- Top plate of a moving pipetting head: it carries the piston motor and ties two arms together. 150 a year.
- Datum: the motor's axis, and the arms' top edges as height 0.
- Arms: 12 mm thick, centred at x = ±61, running front to back from y = -40 past the head.
- Motor: NEMA 23, standing on top with its 8 mm ball screw pointing down; pilot 38.1 mm across and 1.6 mm high, holes on a 47.14 mm square in a 5 mm flange.
- Drive nut: 14 mm across; at full draw it must stop at height 0.
- Four 6 mm guide rods at (±27, ±40) end at height 10 and need holding in position there.
- A 4 mm home flag rises through at (34, 0) into a slotted sensor on top, which has two M3 holes at (48.5, ±9.5). A cable tie mount sits behind it, with an M3 hole at (40, 24).
- A skirt encloses the head: front wall at y = -47, inside corners of 6 mm radius.
- Thrust: up to 1 kN, pulling the motor upward.

When the pistons are driven down, the motor pulls up on this plate, which spans 122 mm between the screws in the arms. At 10 mm thick, bending beside the pilot recess is 1,000 × 122 / 4 / ((92 - 38.2) × 10² / 6) = 34 MPa, without counting the metal under the recess.

It is milled from 6061-T6, 134 x 92 mm, with 6 mm corners that follow the skirt. One set-up places the motor and the guide rods, so the screw stands centred between the rods: the pilot sits in a 38.2 mm recess, 2 mm deep, and the rods in reamed 6.1 mm holes.

The centre hole is 10.5 mm. That clears the 8 mm screw, yet leaves a ring 1.75 mm wide for the 14 mm nut to stop against.

Four M4 screws go down into the arms. The motor's M5 screws get 7 mm of thread. A 5.5 mm hole lets the flag through, and three M3 threads hold sensor and cable mount.

The part in FreeCAD (millimetres):

```python
"""Bridge."""

import FreeCAD as App
import Part
from FreeCAD import Vector

EYES = {-44: 5, -36: 3}
BIGHT = 80
PLATE = 12
PITCH = 9
HEAD_W, HEAD_D, HEAD_R, EDGE_Y = 67, 46, 6, 40
ARM_X = HEAD_W - PLATE / 2
BRIDGE_T = 10
LEAD_D = 8
FORK_X = 41
FLAG_X = 34
ROD_D = 6
ROD_SLIDE = ROD_D + 0.1
NEMA23_PILOT, NEMA23_HOLES = 38.1, 47.14


def grid(w, h, at=(0, 0)):
    return [(at[0] + i * w / 2, at[1] + j * h / 2) for i in (-1, 1) for j in (-1, 1)]


CLEARANCE = {4: 4.5}

RODS = grid(6 * PITCH, 2 * EDGE_Y)
BRIDGE_SCREWS = grid(2 * ARM_X, 60)
FORK_SCREWS = [(FORK_X + 7.5, y) for y in (-9.5, 9.5)]
HEAD_CLIP_SCREW = [(BIGHT + sum(EYES) / 2, 24)]
PISTON_MOTOR_SCREWS = grid(NEMA23_HOLES, NEMA23_HOLES)


def holes(shape, places, d, top, bottom):
    """Cuts a round hole at each place, between two heights on its axis."""
    return shape.cut([Part.makeCylinder(d / 2, top - bottom, Vector(x, y, bottom)) for x, y in places])


part = Part.makeBox(2 * HEAD_W, 2 * HEAD_D, BRIDGE_T, Vector(-HEAD_W, -HEAD_D, 0))
part = part.makeFillet(HEAD_R, [e for e in part.Edges if e.BoundBox.ZLength > BRIDGE_T / 2])
part = holes(part, [(0, 0)], LEAD_D + 2.5, BRIDGE_T, 0)
part = holes(part, [(0, 0)], NEMA23_PILOT + 0.1, BRIDGE_T, BRIDGE_T - 2)  # NEMA 23
part = holes(part, RODS, ROD_SLIDE, BRIDGE_T, 0)
part = holes(part, [(FLAG_X, 0)], 5.5, BRIDGE_T, 0)
part = holes(part, BRIDGE_SCREWS, CLEARANCE[4], BRIDGE_T, 0)
part = holes(part, PISTON_MOTOR_SCREWS, 5, BRIDGE_T, 0)
part = holes(part, FORK_SCREWS + HEAD_CLIP_SCREW, 3, BRIDGE_T, 0)

result = part
Part.show(result)
```
